- Rear half of a clamp that grips a round arm on a sprayer. The front half carries a spray lance.
- Datum: the arm's axis. The arm is a painted steel tube, 28 mm in diameter.
- The front half is 42 mm wide along the arm and ends 1.5 mm short of the axis.
- One M6 screw comes through 23 mm above the axis, and two M5 screws 23 mm below it, 10 mm left and right. Their lengths leave 21.5 mm behind the axis for this part.
- Washers behind it: 18 mm in diameter on the M6, 10 mm on the M5.
- It must hold 4.3 N m about the arm: the tilted lance's weight, doubled by bumps. The screws are tightened by hand.
- Sun, rain, spray chemicals.
- 200 a year, with no money for a mould.

At 200 a year without a mould, the cap is printed from PA12 powder. It can then be solid, with no ribs or draft.

Grip first. With a friction of 0.2 on both halves, 4.3 N m needs 4.3 / (0.2 × 4 × 0.014) = 0.38 kN from the screw above and as much from the pair below. The cap ends 1.5 mm short of the axis too, so a 3 mm gap stays between the halves and the screws' pull goes into the tube.

Under the washers the cap reaches 20 mm behind the axis, within the 21.5 mm that the screws leave. With a flat back it would have 6 mm of nylon behind the tube. There the grip alone bends it by about 0.4 × (23 − 6) = 6.8 N m. Over 252 mm³ that is 27 MPa, against roughly 45 MPa for the material. That would limit the pull to about 0.67 kN above and below, and a hand easily goes past it: 1.5 N m on the M6 pulls with about 1.5 / (0.2 × 0.006) = 1250 N. A flat cap would then bend by 1.25 × 17 = 21 N m, which is 84 MPa, and break.

So a solid ridge behind the tube reaches 26 mm behind the axis. The 12 mm of nylon there has 1008 mm³, and the same hand gives 21 MPa. The ridge is 24 mm high at its foot and 12 mm at its top, which leaves at least 12 mm of nylon everywhere behind the tube, measured straight back. Its foot ends 2 mm short of the M6's washer, and its sloping flanks leave room for the fingers. The screws keep their length.

The front half fails under the same pull: its 8 mm of nylon before the tube has 448 mm³, which gives 47 MPa. Its designer is asked to let it reach 26 mm in front of the axis instead of 22, for 12 mm of nylon and 21 MPa there too. All its counterbores must be 4 mm deeper, so that the screws and the swivel's bolt still reach. Until the front half has this, the clamp isn't safe to tighten by hand.

It is 42 mm wide, like the front half, and 68 mm high, so the washers sit fully on it. The corners are rounded, 18 mm above and 8 mm below.

The part in CadQuery (millimetres):

```python
"""Clamp cap."""

import cadquery as cq

SLEEVE_D = 28
CLAMP_W = 42
CLAMP_GAP = 1.5
CLAMP_SCREW_Z = 23
CAP_T = 20  # under the washers
CAP_BACK = 26  # at the ridge, for 12 mm of nylon behind the tube
RIDGE_FOOT, RIDGE_TOP = 12, 6  # above and below the axis; the foot stays clear of the washers
CLAMP_SCREWS = [(-10, -CLAMP_SCREW_Z), (10, -CLAMP_SCREW_Z)]
CLEAR = {3: 3.4, 4: 4.5, 5: 5.5, 6: 6.6, 8: 9, 10: 11}

cap = (
    cq.Workplane("XZ", origin=(0, CAP_T, 0))
    .rect(CLAMP_W, 2 * CLAMP_SCREW_Z + 22)
    .extrude(CAP_T - CLAMP_GAP)
    .edges("|Y and >Z")
    .fillet(CLAMP_W / 2 - 3)
    .edges("|Y and <Z")
    .fillet(8)
    .copyWorkplane(cq.Workplane("XZ"))
    .pushPoints([(0, CLAMP_SCREW_Z)])
    .hole(CLEAR[6])
    .copyWorkplane(cq.Workplane("XZ"))
    .pushPoints(CLAMP_SCREWS)
    .hole(CLEAR[5])
)

# the ridge
ridge = (
    cq.Workplane("YZ")
    .polyline([(CAP_T, -RIDGE_FOOT), (CAP_BACK, -RIDGE_TOP), (CAP_BACK, RIDGE_TOP), (CAP_T, RIDGE_FOOT)])
    .close()
    .extrude(CLAMP_W / 2, both=True)
)
sleeve = cq.Workplane("YZ").circle(SLEEVE_D / 2).extrude(CLAMP_W, both=True)

result = cap.union(ridge).cut(sleeve)
```
